Each of three mains phases, 55 A, has to get from its terminal to a filter board further up the drive. We need 60,000 of these conductors a year.

Datum: the terminal screw's axis, and the seat on which the conductor lies. y runs toward the filter board, z outward.

- Terminal: the screw presses on the conductor. The clamp round it leaves 9 mm of height, of which the customer's wire needs 7.
- Seat: a channel 10.6 mm wide at its mouth and 10.3 mm at the seat, with a pilot hole for a 2.9 mm tapping screw at y 9.3.
- In the way: a driver board from y 34 to 113, whose screw heads reach z -0.5. Keep 5.5 mm from them.
- Also under the conductor: a capacitor and a resistor in insulating cases, between y 136 and 179, which reach z 1.
- Over the conductor: a tooth of the housing at y 14 to 16, which comes down to z 2.2.
- Filter board: 2 mm thick, rear face at z 12, with a plated slot 11.7 x 2.5 mm centred at y 171.

The customer's wire may pull with 100 N toward -y, and none of that should reach the solder.

A flat copper bar does the job without crimps or extra joints. The clamp leaves 2 mm for its thickness and the channel sets its width, so it is 10 x 2 mm: 55/20 = 2.8 A/mm².

A 3.1 mm hole at y 9.3 takes the anchor screw, which holds the pull before it reaches the board. The hole leaves 0.1 mm of play on each side of the screw, so the bar is drawn toward -y against the screw while this is tightened, and is soldered only afterwards. The section there is 6.9 x 2 = 13.8 mm², so the current density rises locally to 4.0 A/mm², and 100 N gives only 7 MPa.

Lying flat, the bar would pass 0.5 mm over the driver board's screws and run 1 mm into the capacitor and the resistor. It therefore steps up 5 mm at 45°, between y 18 and 23, beyond the housing's tooth, which gives the 5.5 mm and clears the two cases by 4 mm.

At y 171 it turns outward. Its whole 10 x 2 end goes through the slot and stands 2 mm proud for soldering. All bends have a 2 mm inside radius, equal to the thickness.

At 60,000 a year it is stamped and bent in a die. Tin plating helps the soldering.

The part in build123d (millimetres):

```python
"""Mains link."""

from build123d import *

STEP_D = 88
PASTE = 0.1
MODULE_H = 17
POWER_T = 2
LONG_SPACER = 25
POWER_D = STEP_D + PASTE + MODULE_H
POWER_TOP = POWER_D + POWER_T
FILTER_D = POWER_TOP + LONG_SPACER
POLE_H = -126
LINK_H = 45
BAR_W = 10
BAR_T = 2
BAR_END = 8
ANCHOR_Y, ANCHOR_HOLE = 9.3, 3.1  # a screw holds each bar in the block, and keeps the wire's pull off the solder
SEAT, PIN_L, LINK_LEG = 13, POWER_T + 2, LINK_H - POLE_H - BAR_T / 2
JOGGLE, JOGGLE_Y = 5, 18  # the mains links step up at 45 degrees, over the driver board
BAR_TOP = POWER_TOP + SEAT + BAR_T
LINK_RISE = FILTER_D - BAR_TOP - JOGGLE
CUT = Mode.SUBTRACT


def pegs(places, diameter, zs, draft=0, mode=Mode.ADD):
    """Circles sketched at zs[0] and extruded to zs[1], narrowing by the draft."""
    with BuildSketch(Plane.XY.offset(zs[0])) as plan:
        with Locations(*places):
            Circle(diameter / 2)
    return extrude(plan.sketch, zs[1] - zs[0], taper=draft, mode=mode)


def holes(places, diameter, zs, draft=0):
    return pegs(places, diameter, zs, draft, CUT)


def bent_strip(corners, thick, radius, wide, plane=Plane.YZ):
    """A strip whose middle follows the corners in that plane, bent to that inside radius."""
    with BuildSketch(plane) as side:
        with BuildLine():
            FilletPolyline(*corners, radius=radius + thick / 2)
        trace(line_width=thick)
    return extrude(side.sketch, wide / 2, both=True)


def bar_corners(leg, rise, joggle=0):
    """The middle line of a bar, from its terminal to its tip in a board that lies so far before it (+) or behind it (-)."""
    low, knee = BAR_T / 2, leg + BAR_T / 2
    step = [(JOGGLE_Y, low), (JOGGLE_Y + joggle, low + joggle)] if joggle else []
    return [(-BAR_END, low), *step, (knee, low + joggle), (knee, low + joggle + rise + (low + PIN_L) * rise / abs(rise))]


corners = bar_corners(LINK_LEG, LINK_RISE, JOGGLE)

with BuildPart() as part:
    bent_strip(corners, BAR_T, BAR_T, BAR_W)
    holes([(0, ANCHOR_Y)], ANCHOR_HOLE, (0, BAR_T))

result = part.part
```
